The tilting body of a robot's wrist hangs between two cheeks and holds the last gearbox. Datum: where the tilt axis (left–right) crosses the tool axis (forward).

The cheeks are 92 mm apart and end 93 from the tilt axis; behind it a web stands 85 off. Two journals meet the body at 41.5 left and right, each with a 66 mm spigot 3 long. The left one drives: six M6 and two 8 mm dowels, all on a 54 circle. The right one has eight M4 on a 58 circle, and a 49 mm bevel gear passes in through it.

The gearbox enters from the front: 62 mm across from 44 to 64, 78 to 99, and a 90 pilot to its flange at 112, held by eight M5 on a 102 circle. Inside, two 49 mm gears mesh. A two-pin gauge sets the zero of each axis and needs a 6 mm hole, 8 deep, from above: for the tilt axis on top of the body, 35 left of the datum, and for the tool axis on top of the nose, 105 ahead.

Peak tilting torque is 500 N m. Grease inside, spray outside. 300 a year.

The gap and the gearbox leave little wall. Round the 78 mm gearbox body the neck may grow to only 88 mm, about 4 mm thick. Even with the full 500 N m as bending there, stress is 500,000 / 20,700 = 24 MPa. Ductile iron carries that easily, keeps the thin neck stiff and takes good threads. The room for the bevel gears is wider than its openings, so the body is sand-cast round a core and then bored from three sides.

The body is 89 mm wide and clears each cheek by 1.5 mm. The 116 mm nose for the gearbox flange starts 95 mm out, just beyond the cheeks.

The side walls are 12.5 mm, with 9.5 left under the spigots for threads. The left opening is only 38 mm, which leaves iron round the dowels. If those carried all the torque, each would take 9.3 kN. The right opening is 50 mm so that the gear passes. It leaves 2 mm beside the M4 threads.

CAD program (build123d, mm):

```python
"""Tilt housing."""

import math
from collections import namedtuple
from build123d import *

PITCH = {3: 0.5, 4: 0.7, 5: 0.8, 6: 1, 8: 1.25, 10: 1.5, 12: 1.75, 16: 2}
DRILL_POINT = 0.3  # of the diameter
MASTER_PIN, MASTER_DEPTH = 6, 8  # at an axis's zero, a two-pin gauge enters a hole in each of its links
CUT = Mode.SUBTRACT


def on_x(x=0, y=0, z=0):
    """Faces forward; its own axes are Y and Z."""
    return Plane((x, y, z), (0, 1, 0), (1, 0, 0)).location


def on_y(x=0, y=0, z=0):
    """Faces left; its own axes are Z and X."""
    return Plane((x, y, z), (0, 0, 1), (0, 1, 0)).location


SIDE = Plane.XZ.location  # faces right; its own axes are X and Z
HERE, OVER = Location(), Rot(180, 0, 0)


def up(z):
    return Pos(0, 0, z)


def polar(radius, angle, centre=(0, 0)):
    return centre[0] + radius * math.cos(math.radians(angle)), centre[1] + radius * math.sin(math.radians(angle))


def circle(diameter, count, first=0):
    return [polar(diameter / 2, first + k * 360 / count) for k in range(count)]


def mirrored(half):
    """An outline that is symmetric about its first axis."""
    return half + [(p[0], -p[1], *p[2:]) for p in half[::-1] if p[1]]


def rounding(a, b, c, radius):
    """Start, middle and end of the arc in the corner b."""
    u, v = (a - b).normalized(), (c - b).normalized()
    half = math.acos(max(-1, min(1, u.dot(v)))) / 2
    leg = radius / math.tan(half)
    return [b + u * leg, b + (u + v).normalized() * (radius / math.sin(half) - radius), b + v * leg]


def outline(points):
    """A closed outline through (u, v) or (u, v, corner radius)."""
    at = [Vector(*p[:2]) for p in points]
    turns = [rounding(at[k - 1], at[k], at[(k + 1) % len(at)], p[2]) if p[2:] and p[2] else [at[k]] for k, p in enumerate(points)]
    edges = []
    for this, following in zip(turns, turns[1:] + turns[:1]):
        if len(this) == 3:
            edges.append(Edge.make_three_point_arc(*this))
        if (following[0] - this[-1]).length > 1e-6:
            edges.append(Edge.make_line(this[-1], following[0]))
    return Wire(edges)


def inset(points, wall):
    """The same outline, moved inward."""
    at = [Vector(*p[:2]) for p in points]
    sense = math.copysign(1, sum(a.cross(b).Z for a, b in zip(at, at[1:] + at[:1])))
    moved = []
    for k, p in enumerate(points):
        u, v = (at[k] - at[k - 1]).normalized(), (at[(k + 1) % len(at)] - at[k]).normalized()
        q = at[k] + Vector(-u.Y - v.Y, u.X + v.X) * (sense * wall / (1 + u.dot(v)))
        radius = p[2] - wall * math.copysign(1, sense * u.cross(v).Z) if p[2:] and p[2] else None
        moved.append((q.X, q.Y, 0 if radius is None else radius if radius > 0.2 else 1.5))
    return moved


def lofted(sections, at=HERE, ruled=True, mode=Mode.ADD):
    """Through (z, outline)."""
    add(Solid.make_loft([at * up(z) * outline(points) for z, points in sections], ruled), mode=mode)


def drafted(points, levels, at=HERE, mode=Mode.ADD):
    """One outline, drawn in by so much at each level (z, inset): draft and eased edges."""
    lofted([(z, inset(points, by)) for z, by in levels], at, mode=mode)


def section(profile):
    return SIDE * Face(outline([(p[0] / 2, *p[1:]) for p in profile]))


def turned(profile, at=HERE, mode=Mode.ADD):
    """Revolves (diameter, z) or (diameter, z, corner radius)."""
    revolve(at * section(profile), Axis(at), mode=mode)


def disc(diameter, z0, z1, at=HERE, mode=Mode.ADD):
    with Locations(at * up((z0 + z1) / 2)):
        Cylinder(diameter / 2, abs(z1 - z0), mode=mode)


def bore(diameter, mouth, floor, at=HERE, lead=0.3):
    """A seat with a lead-in at its mouth."""
    way = math.copysign(lead, floor - mouth)
    turned([(0, mouth), (diameter + 2 * lead, mouth), (diameter, mouth + way), (diameter, floor), (0, floor)], at, CUT)


Screws = namedtuple("Screws", "d length grip seats sink standard")
Dowels = namedtuple("Dowels", "d length seats")
HOLE_TABLE = []  # every hole of the pieces built so far, as on a drawing


def screws(d, length, grip, face, spots=((0, 0),), sink=0, standard="ISO4762"):
    """Heads bear on the face; grip is what they clamp, sink the depth of their counterbore."""
    return Screws(d, length, grip, [face * Pos(*s) for s in spots], sink, standard)


def dowels(d, length, face, spots):
    """Half of each pin lies on either side of the face."""
    return Dowels(d, length, [face * Pos(*s) for s in spots])


def drilled(mouths, shape, own, **sizes):
    mouths = [own.inverse() * m for m in mouths]
    tool = Solid.revolve(section([(d, -z) for d, z in shape]), 360, Axis.Z)
    add([m * tool for m in mouths], mode=CUT)
    HOLE_TABLE.extend({"at": tuple(m.position), "along": tuple(-Plane(m).z_dir), **sizes} for m in mouths)


def thread_holes(mouths, d, thread, depth, own=HERE, pitch=None):
    pitch = pitch or PITCH[d]
    core = round(d - pitch + 0.01, 1)
    drilled(mouths, [(0, 0), (d, 0), (d, thread), (core, thread), (core, depth), (0, depth + DRILL_POINT * core)], own,
            d=core, depth=depth, tap=d, tap_depth=thread, pitch=pitch)


def thread_length(s):
    return math.ceil(s.length - s.grip + 1.5 * PITCH[s.d])


def tapped_holes(s, own=HERE, through=0):
    thread = through + 2 * PITCH[s.d] if through else thread_length(s)
    thread_holes([seat * up(-s.grip) for seat in s.seats], s.d, thread, thread + 2 * PITCH[s.d], own)


def reamed_holes(mouths, d, depth, own=HERE, lead=0):
    core = round(d) - 0.25
    mouth, sunk = ([(d + 2 * lead, 0), (d, lead)], {"countersink": d + 2 * lead}) if lead else ([(d, 0)], {})
    drilled(mouths, [(0, 0), *mouth, (d, depth), (core, depth), (0, depth + DRILL_POINT * core)], own, d=core, depth=depth, ream=d, **sunk)


def master_holes(*mouths):
    reamed_holes(mouths, MASTER_PIN, MASTER_DEPTH)


def dowel_depth(pins):
    return pins.length / 2 + 1


def dowel_holes(pins, above, own=HERE, depth=0):
    reamed_holes([s * OVER if above else s for s in pins.seats], pins.d, depth or dowel_depth(pins), own)


SIDES = (HERE, OVER)  # the drive of the tilt axis comes in on the left, that of the tool axis on the right
TILT_HALF, TILT_SEAT, TILT_SPIGOT, NOSE_D, NOSE_BACK, NOSE_FACE = 44.5, 41.5, 66, 116, 95, 112
REDUCER_6_STEPS = [(62, 64), (78, 99), (90, NOSE_FACE)]  # input housing, ring gear and pilot
MITRE_WAY = 50
HUB_5_SCREWS = screws(6, 50, 40, on_y(y=TILT_SEAT + 40), circle(54, 6), sink=12)
HUB_5_DOWELS = dowels(8, 14, on_y(y=TILT_SEAT), circle(54, 2, 90))
TRUNNION_SCREWS = screws(4, 40, 30, OVER * on_y(y=TILT_SEAT + 30), circle(58, 8), sink=3.5)  # midway between the mitre gear's opening and the spigot's rim
CASE_6_SCREWS = screws(5, 12, 5, on_x(NOSE_FACE + 5), circle(102, 8, 22.5), sink=5)
TILT_OUTLINE = mirrored([(NOSE_BACK + 3, 34), (56, 62, 50), (-66, 68, 62)])
TILT_ROOM = mirrored([(38, 50, 14), (-57, 59, 52)])
TILT_ROOM_HALF, TILT_FLOORS = 32, [34] + [x - 1 for _, x in REDUCER_6_STEPS[:2]]
TILT_OPENINGS = (38, MITRE_WAY)


def tilt_skin(stock=0):
    with BuildPart() as skin:
        drafted(TILT_OUTLINE, [(-TILT_HALF - stock, 6 + stock), (5 - TILT_HALF, 1), (0, 0), (TILT_HALF - 5, 1), (TILT_HALF + stock, 6 + stock)], SIDE)
        turned([(0, 50), (86, 50), (88, NOSE_BACK), (NOSE_D, NOSE_BACK + 1.5, 3), (NOSE_D, NOSE_FACE), (0, NOSE_FACE)], on_x())
    return skin.part


def tilt_room():
    with BuildPart() as room:
        drafted(TILT_ROOM, [(-TILT_ROOM_HALF, 4), (4 - TILT_ROOM_HALF, 0), (TILT_ROOM_HALF - 4, 0), (TILT_ROOM_HALF, 4)], SIDE)
    return room.part


with BuildPart() as housing:
    add(tilt_skin())
    add(tilt_room(), mode=CUT)
    for (d, _), floor in zip(REDUCER_6_STEPS, TILT_FLOORS[:2]):
        disc(d + 1, floor, NOSE_FACE, on_x(), CUT)
    bore(REDUCER_6_STEPS[2][0], NOSE_FACE, TILT_FLOORS[2], on_x())
    for side, opening in zip(SIDES, TILT_OPENINGS):
        bore(TILT_SPIGOT, TILT_HALF, TILT_SEAT, side * on_y())
        disc(opening, 0, TILT_HALF, side * on_y(), CUT)
    tapped_holes(HUB_5_SCREWS, through=10)
    tapped_holes(TRUNNION_SCREWS, through=10)
    tapped_holes(CASE_6_SCREWS)
    master_holes(Pos(0, 35, 64), Pos(NOSE_FACE - 7, 0, NOSE_D / 2))
    dowel_holes(HUB_5_DOWELS, False, depth=11)

result = housing.part
```
